A small child's arm prosthesis has an open socket. A hinged panel presses on the back of the upper arm and holds a muscle sensor there. Design the panel. Heights are measured along it from the hinge's fold.

- Inner face: radius 17.6 mm, under a 3 mm soft lining. Its middle lies 14° round the limb from the hinge strap.
- Strap: 10 × 1.5 mm, comes from below and ends at 27.5 mm, with a rivet (3.5 mm hole) at 23.5 mm.
- Sensor: 27 × 13 × 9 mm, corners 4 mm, upright, middle at 52 mm. Its back lies 19 mm from the curve's centre. A 3 mm adjuster in its back, at 59 mm, must be reached from outside.
- Sensor lead: 1.2 mm, runs down 6.4 mm beside the strap's middle, on the side to which the panel is turned.
- Two riveted lace loops, feet 6 × 6.4 mm, at 31 and 72.5 mm; lace pull 20 N.
- Sweat. 20 a year, each fitted to its child.

Every child's panel differs and only 20 are made a year, so a mould never pays. I print it on end in tough resin and lacquer it against sweat.

The shell is 2.4 mm thick, 27 mm wide and 59.5 mm long, from 17.5 to 77 mm, which takes in strap and both loops.

The sensor's flat back would break through the curve: at its seat's edge, 6.65 mm off the middle, the outer face has already dropped 1.1 mm, and the seat lies only 1 mm deep. A dome of about 4 mm covers it and fits between the two loops. A 3 mm hole through the dome reaches the adjuster.

The strap lies in a recess that would leave 1.4 mm of wall. A flat boss outside adds 0.8 mm, so 2.2 mm remains round the rivet. The lead's groove joins this recess, since a wall between them would be too thin to print well.

Each loop gets a flat seat outside and a countersunk hole inside, so no loop's rivet stands into the lining.

The upper loop sits on the panel's middle, 14° round from the strap. There the lower loop's rivet would block the lead: its 5.2 mm head would reach 6.8 mm from the strap's middle and so fill 1.2 mm of the 1.6 mm groove, which begins at 5.6 mm. The lower loop therefore sits on the strap's middle line. Its head ends at 2.6 mm, and 3 mm of shell stands between it and the groove.

CAD program (CadQuery, mm):

```python
"""Rear paddle."""

import math
import cadquery as cq

RIVET_HOLE = 3.5
PADDLE_R = 20
PADDLE_T = 2.4
PADDLE_W = 27
ELECTRODE = (27, 13)
ELECTRODE_SEAT = 1
ELECTRODE_CORNER = 4
STRAP_W = 10
STRAP_SEAT = 1.4
STRAP_END = 4
STRAP_BOSS = (14, 0.8)  # width, height: it leaves 2.2 of wall behind the strap's seat
GAIN_DIAL = (7, 3)  # place along the electrode's back, diameter
GUIDE = (6, 6.4)
GUIDE_SINK = 5.2
LEAD_D, LEAD_Y, LEAD_FLOOR = 1.2, 6.4, 2.2  # each electrode's lead runs in a groove beside the strap


def between(rows, at, keys):
    """The row at a place between the given ones, on curves that never overshoot them. keys: where each row lies."""
    steps = [b - a for a, b in zip(keys, keys[1:])]
    rates = [[(v - u) / h for u, v in zip(a, b)] for a, b, h in zip(rows, rows[1:], steps)]
    slopes = [rates[0], *([2 * p * q / (p + q) if p * q > 0 else 0 for p, q in zip(a, b)] for a, b in zip(rates, rates[1:])), rates[-1]]
    k = min(max(sum(key <= at for key in keys) - 1, 0), len(steps) - 1)
    t, h = (at - keys[k]) / steps[k], steps[k]
    return [(1 + 2 * t) * (1 - t) ** 2 * a + t * (1 - t) ** 2 * h * p + t * t * (3 - 2 * t) * b + t * t * (t - 1) * h * q
            for a, b, p, q in zip(rows[k], rows[k + 1], slopes[k], slopes[k + 1])]


def evenly(rows, count, columns=5):
    """Rows at even steps along the outline."""
    keys = [0]
    for a, b in zip(rows, rows[1:]):
        keys.append(keys[-1] + math.hypot(b[0] - a[0], max(abs(v - u) for u, v in zip(a[1:columns], b[1:columns]))))
    return [between(rows, keys[-1] * k / (count - 1), keys) for k in range(count)]


def oval(z, u0, u1, v0, v1, fullness=2):
    """A closed section; fullness 2 is an ellipse, 3 nearly a rounded box."""
    points = []
    for k in range(20):
        c, s = math.cos(math.radians(18 * k)), math.sin(math.radians(18 * k))
        reach = (abs(c) ** fullness + abs(s) ** fullness) ** (-1 / fullness)
        points.append(cq.Vector((u0 + u1 + (u1 - u0) * c * reach) / 2, (v0 + v1 + (v1 - v0) * s * reach) / 2, z))
    return cq.Wire.assembleEdges([cq.Edge.makeSpline(points, periodic=True, parameters=list(range(21)))])


def body(rows, count=16):
    """A smooth solid through oval rows along z."""
    return cq.Solid.makeLoft([oval(*row) for row in evenly(rows, count)])


def trough(ends, width, thickness, corner):
    """A rounded panel curved about the paddle's length."""
    length = ends[1] - ends[0]
    face = (
        cq.Workplane(origin=(-1, 0, ends[0]))
        .box(PADDLE_R / 2 + 1, width, length, centered=(False, True, False))
        .edges("|X").fillet(corner)
        .intersect(cq.Workplane(origin=(PADDLE_R, 0, ends[0] - 1)).circle(PADDLE_R).extrude(length + 2))
        .faces("<X").val()
    )
    return cq.Solid.makeSolid(face.thicken(-thickness).Shells()[0])


def rounded(width, height, radius):
    """A rectangle with rounded corners."""
    return cq.Sketch().rect(width, height).vertices().fillet(radius)


paddle = dict(side=-1, turn=14, shell=(17.5, 77), corner=9, rivet=23.5, electrode=52, guides=(31, 72.5), dome=4.2)
middle, dome, seat_end = paddle["electrode"], paddle["dome"], paddle["rivet"] + STRAP_END + 0.2

# The paddle's middle lies a little round the limb from its strap, over the muscle.
paddle_turn = cq.Location((PADDLE_R, 0, 0), (0, 0, 1), -paddle["turn"]) * cq.Location((-PADDLE_R, 0, 0))

# x along the paddle, z toward the limb.
electrode_seat = paddle_turn * cq.Location(cq.Plane((ELECTRODE_SEAT, 0, middle), (0, 0, 1), (1, 0, 0)))

# x round the limb, z away from it. The lower one lies on the strap's middle line, clear of the lead's groove.
guide_seats = [turn * cq.Location(cq.Plane((0, 0, z), (0, 1, 0), (-1, 0, 0)))
               for turn, z in zip((cq.Location(), paddle_turn), paddle["guides"])]

dome_body = body([(middle + z, 4.5 - high, 4.5 + high, -wide, wide, 2.5) for z, high, wide in
                  ((-17.5, 3.6, 7), (-13, 5 + dome * 0.3, 10), (-4, 4.5 + dome, 11), (4, 4.5 + dome * 0.95, 11), (12.5, 5 + dome * 0.25, 10), (16.5, 3.6, 7))], count=10)
shell = (
    cq.Workplane(obj=trough(paddle["shell"], PADDLE_W, PADDLE_T, paddle["corner"]).moved(paddle_turn))
    .union(cq.Workplane(obj=dome_body.moved(paddle_turn)))
)

# a flat boss behind the strap
boss_length = paddle["rivet"] + STRAP_END - paddle["shell"][0] - 1.1
shell = shell.union(
    cq.Workplane("YZ", origin=(-STRAP_BOSS[1], 0, paddle["shell"][0] + 0.8 + boss_length / 2))
    .placeSketch(rounded(STRAP_BOSS[0], boss_length, 3.5))
    .extrude(STRAP_BOSS[1] + PADDLE_T, taper=-8)
)

# a flat under each guide
guide_flat = rounded(GUIDE[0] + 0.3, GUIDE[1] + 0.3, 1.2)
for seat in guide_seats:
    shell = shell.union(cq.Workplane(cq.Plane(seat)).placeSketch(guide_flat).extrude(-1.5))
for seat in guide_seats:
    shell = shell.cut(cq.Workplane(cq.Plane(seat)).placeSketch(guide_flat).extrude(3))

shell = shell.cut(cq.Workplane(origin=(PADDLE_R, 0, middle)).circle(PADDLE_R - PADDLE_T - 0.02).extrude(40, both=True))

shell = shell.cut(
    cq.Workplane(cq.Plane(electrode_seat))
    .placeSketch(rounded(ELECTRODE[0] + 0.3, ELECTRODE[1] + 0.3, ELECTRODE_CORNER + 0.15))
    .extrude(6)
)

# a screwdriver sets the electrode's gain
shell = shell.cut(cq.Workplane(cq.Plane(electrode_seat)).center(GAIN_DIAL[0], 0).circle(GAIN_DIAL[1] / 2).extrude(-8))

# countersunk rivet holes, open toward the limb
hole_r, sink_r = RIVET_HOLE / 2, GUIDE_SINK / 2
sink = (
    cq.Workplane("XZ")
    .polyline([(0, -4), (sink_r, -4), (sink_r, 0), (hole_r, sink_r - hole_r), (hole_r, 4), (0, 4)])
    .close()
    .revolve(360, (0, 0, 0), (0, 1, 0))
)
for seat in guide_seats:
    shell = shell.cut(cq.Workplane(obj=sink.val().moved(seat * cq.Location((0, 0, -PADDLE_T)))))

# the strap's seat
shell = shell.cut(
    cq.Workplane(origin=(STRAP_SEAT, 0, seat_end - 20)).box(6, STRAP_W + 0.3, 20, centered=(False, True, False))
)
shell = shell.cut(cq.Workplane("YZ", origin=(0, 0, paddle["rivet"])).circle(RIVET_HOLE / 2).extrude(4, both=True))

# the lead's groove
lead_y = -paddle["side"] * LEAD_Y
shell = shell.cut(
    cq.Workplane(origin=(LEAD_FLOOR, lead_y, middle - 9 - 50)).box(4, LEAD_D + 0.4, 50, centered=(False, True, False))
)
shell = shell.cut(
    cq.Workplane(origin=(LEAD_FLOOR, lead_y + paddle["side"] * LEAD_D, middle - 9 - 6))
    .box(4, 3 * LEAD_D, 6, centered=(False, True, False))
)

# beside the strap, groove and seat are one recess
shell = shell.cut(
    cq.Workplane(origin=(LEAD_FLOOR, -paddle["side"] * STRAP_W / 2, seat_end - 20))
    .box(4, 2 * LEAD_Y - STRAP_W, 20, centered=(False, True, False))
)

result = shell
```
